- Keeps fingers, water and grit off the belt that drives a scrubbing roller.
- Datum: the roller's axis where it leaves the outer face of a flat steel plate. y rearward, z up, x away from the plate.
- Large pulley: 48.7 mm over its flanges, on the axis. Small pulley: 16.2 mm, at z 71.7. Both with their belt reach x 20.7.
- Four motor screw heads, 7.6 mm wide, lie on a 38 mm circle round the small pulley. They and the pulley shift 2 mm up or down to tension the belt.
- The plate has M3 threads at (y, z) = (-22, -22), (22, -22) and (29.5, 57).
- The floor lies at z -35 with a new roller. The sprung deck that carries roller and plate sinks by up to 5 mm as the bristles wear, which brings the floor to z -30.
- Removed by a dealer to change the belt. 2,000 a year.

Pulleys and motor screws set the outline: a tall rounded box, 57 mm wide at the foot and 54 at the top. Inside it clears the large pulley's flanges by more than 1 mm, and the motor's screw heads at both ends of their slots. It is 24 mm deep, which leaves 1.3 mm beyond the pulley, and its foot is 7 mm above the floor with a new roller, and still 2 mm with the deck at its lowest.

I mould it in ABS with 2 mm walls. It carries no load, and detergent doesn't rust it. The sides lean 0.6° so that it draws, and the inside edge round the face is rounded by 1 mm.

The three screw points lie close to the pulleys, so their 9 mm bosses stand on the outside of the side wall, merged with it, instead of inside. The bosses run nearly the full depth, and M3 x 25 screws sit in them with their heads flush.

CAD program (build123d, mm):

```python
"""Belt cover, placed as in the machine: the brief's datum lies at (173, -118, 35) and the floor at z 0. The axes point the same ways."""

import math
from build123d import *

X, Y, Z = Vector(1, 0, 0), Vector(0, 1, 0), Vector(0, 0, 1)
DRAFT = 1
PLATE = 3
ROOT = 1
ROLLER_Y = -118
ROLLER_D = 70
ROLLER_Z = ROLLER_D / 2
HOOD_X = 170
END_X = HOOD_X + PLATE
BELT_SPAN = 71.7
ROLLER_MOTOR_Z = ROLLER_Z + BELT_SPAN
COVER_X = 197
COVER_BOLTS = [(ROLLER_Y - 22, 13), (ROLLER_Y + 22, 13), (ROLLER_Y + 29.5, 92)]


def cut(*tools):
    add(list(tools), mode=Mode.SUBTRACT)


def outline(corners):
    """A closed wire on XY through corners (u, v), rounded corners (u, v, radius) and curves [(u, v), ...]."""
    ends = [(Vector(c[0]), Vector(c[-1])) if isinstance(c, list) else (Vector(c[:2]),) * 2 for c in corners]
    runs = []
    for k, c in enumerate(corners):
        here = ends[k][0]
        if isinstance(c, list):
            runs.append((*ends[k], Edge.make_spline([Vector(p) for p in c])))
        elif len(c) > 2 and c[2]:
            a, b = (ends[k - 1][1] - here).normalized(), (ends[(k + 1) % len(ends)][0] - here).normalized()
            half = math.acos(a.dot(b)) / 2
            p, q = here + a * (c[2] / math.tan(half)), here + b * (c[2] / math.tan(half))
            runs.append((p, q, Edge.make_three_point_arc(p, here + (a + b).normalized() * (c[2] / math.sin(half) - c[2]), q)))
        else:
            runs.append((here, here, None))
    edges = []
    for (_, end, edge), (start, _, _) in zip(runs, runs[1:] + runs[:1]):
        edges += [edge] * (edge is not None) + ([Edge.make_line(end, start)] if (start - end).length > 1e-6 else [])
    return Wire(edges)


def inset(corners, by):
    """The same corners, moved inward."""
    points = [Vector(c[:2]) for c in corners]
    turn = math.copysign(1, sum(a.cross(b).Z for a, b in zip(points, points[1:] + points[:1])))
    moved = []
    for c, before, here, after in zip(corners, points[-1:] + points, points, points[1:] + points[:1]):
        a, b = (here - before).normalized(), (after - here).normalized()
        p = here + Z.cross(a + b) * (turn * by / (1 + a.dot(b)))
        moved.append((p.X, p.Y, *(max(r - by * turn * math.copysign(1, a.cross(b).Z), 0.2) for r in c[2:] if r)))
    return moved


def across(axis, at):
    """The sketch plane across an axis: (y, z) on "x", (x, z) on "y", (x, y) on "z"."""
    return {"x": Plane((at, 0, 0), Y, X), "y": Plane((0, at, 0), X, -Y), "z": Plane((0, 0, at), X, Z)}[axis]


def blend(axis, *levels):
    """A ruled loft through levels (place along the axis, corners)."""
    return Solid.make_loft([across(axis, at) * outline(corners) for at, corners in levels], ruled=True)


def prism(axis, corners, start, end, draft=0):
    """An outline extruded from start to end; with draft it narrows toward the end."""
    if draft:
        return blend(axis, (start, corners), (end, inset(corners, abs(end - start) * math.tan(math.radians(draft)))))
    return Solid.extrude(across(axis, start) * Face(outline(corners)), {"x": X, "y": Y, "z": Z}[axis] * (end - start))


def rod(at, way, d, length, draft=0):
    """A cylinder from a point; with draft it narrows toward its far end."""
    plane = Plane(origin=at, z_dir=way)
    if draft:
        return Solid.make_cone(d / 2, d / 2 - length * math.tan(math.radians(draft)), length, plane)
    return Solid.make_cylinder(d / 2, length, plane)


def laid(axis, at, points):
    """Points (u, v) of a sketch plane, in space."""
    return [across(axis, at).from_local_coords(p) for p in points]


def coved(room, radius, axis, *levels):
    """A room that is to be cut, with the edges of its floor rounded; levels: where that lies along the axis."""
    return room.fillet(radius, room.edges().filter_by_position(axis, min(levels) - 0.01, max(levels) + 0.01))


low, high = ROLLER_Z - 28, ROLLER_MOTOR_Z + 27
side = [(ROLLER_Y - 28.5, low, 27), (ROLLER_Y + 28.5, low, 27), (ROLLER_Y + 27, high, 26), (ROLLER_Y - 27, high, 26)]
with BuildPart() as part:
    add(prism("x", side, END_X, COVER_X, 0.6))
    add([rod(p, X, 9, COVER_X - END_X - 3, 0.6) for p in laid("x", END_X, COVER_BOLTS)])
    cut(coved(prism("x", inset(side, 2), END_X, COVER_X - 2, 0.6), ROOT, Axis.X, COVER_X - 2))
    cut(*(rod(p, X, 3.8, COVER_X - END_X, 0.5) for p in laid("x", END_X, COVER_BOLTS)), *(rod(p, X, 6.2, 6, -DRAFT) for p in laid("x", COVER_X - 3, COVER_BOLTS)))

result = part.part
```
